A camera mast stands on the thin plastic deck of a small boat, near the stern. Under the deck, something must spread its tipping moment, since 3 mm of ASA cannot.

Datum: centre of the mast's 22 mm cable hole, y forward.
- Mast fitting above the deck: four M4 × 20 screws from above, at x = ±19.5, y = -17 and 15. About 10 mm of each comes through the deck.
- Below the deck a crossbeam 20 mm wide runs across the boat at y = 241. Its top is 8.2 mm lower than the deck's underside at the mast; over the beam the deck is 3 mm higher.
- Moment: 27 N m fore and aft, from a hand's push on the mast.
- A cable fitting of 21.7 mm diameter passes down through the hole.
- No access after assembly, so nothing loose.
- Damp, salty air; 60 a year.

I make the part a lever: it starts 23 mm aft of the mast and ends on the crossbeam. Over that 264 mm span, 27 N m becomes about 100 N at each end, which bonded joints can carry.

The beam's top lies 8.2 mm lower than the deck's underside at the mast, so a flat 8 mm plate meets both with a thin glue line and needs no packer. It also gives the M4 screws 8 mm of thread, two diameters, so there are no nuts to work loose out of reach.

At the fore screws the section is 50 mm wide less two holes. The moment there is about 23 N m, which gives some 50 MPa, well within 5052-H32. Forward of there the moment falls, so the plate tapers to 24 mm at the beam.

Outline and 22 mm hole are laser-cut. The four threads are drilled and tapped from the solid. The plate stays bare, since 5052 stands salty air well.

The part in FreeCAD (millimetres):

```python
"""Foot plate. Takes the mast's moment as a lever: its aft end is bonded under the deck, its fore end on the crossbeam."""

import math

import FreeCAD as App
import Part
from FreeCAD import Vector

FOOT_W = 50
FOOT_AFT = -27
FOOT_R = 6
FOOT_HOLES = [(x, y) for x in (-19.5, 19.5) for y in (-17, 15)]
MAST_HOLE = 22
FOOT_PLATE_T = 8
FOOT_PLATE_PLAN = [(FOOT_W / 2, FOOT_AFT + 4, FOOT_R), (FOOT_W / 2, 30, 100), (12, 249, 4)]
UP = Vector(0, 0, 1)


def mirrored(half):
    """A whole outline from its starboard half."""
    return [*half, *[(-x, y, radius) for x, y, radius in reversed(half)]]


def outline(corners):
    """A polygon of (x, y, corner radius)."""
    points = [Vector(x, y, 0) for x, y, _ in corners]
    arcs = []
    for i, (_, _, radius) in enumerate(corners):
        corner = points[i]
        back = (points[i - 1] - corner).normalize()
        ahead = (points[(i + 1) % len(points)] - corner).normalize()
        half_angle = back.getAngle(ahead) / 2
        reach = radius / math.tan(half_angle)
        middle = (back + ahead).normalize() * (radius / math.sin(half_angle) - radius)
        arcs.append((corner + back * reach, corner + middle, corner + ahead * reach))

    edges = []
    for i, (start, middle, end) in enumerate(arcs):
        edges.append(Part.LineSegment(arcs[i - 1][2], start).toShape())
        edges.append(Part.Arc(start, middle, end).toShape())
    return Part.Face(Part.Wire(edges))


def pierced_holes(*holes):
    """Groups of round holes, each (diameter, places)."""
    return [
        Part.makeCylinder(diameter / 2, FOOT_PLATE_T + 2, Vector(x, y, -1))
        for diameter, places in holes
        for x, y in places
    ]


plate = outline(mirrored(FOOT_PLATE_PLAN)).extrude(UP * FOOT_PLATE_T)
for hole in pierced_holes((4, FOOT_HOLES), (MAST_HOLE, [(0, 0)])):  # M4
    plate = plate.cut(hole)

result = plate
Part.show(result)
```
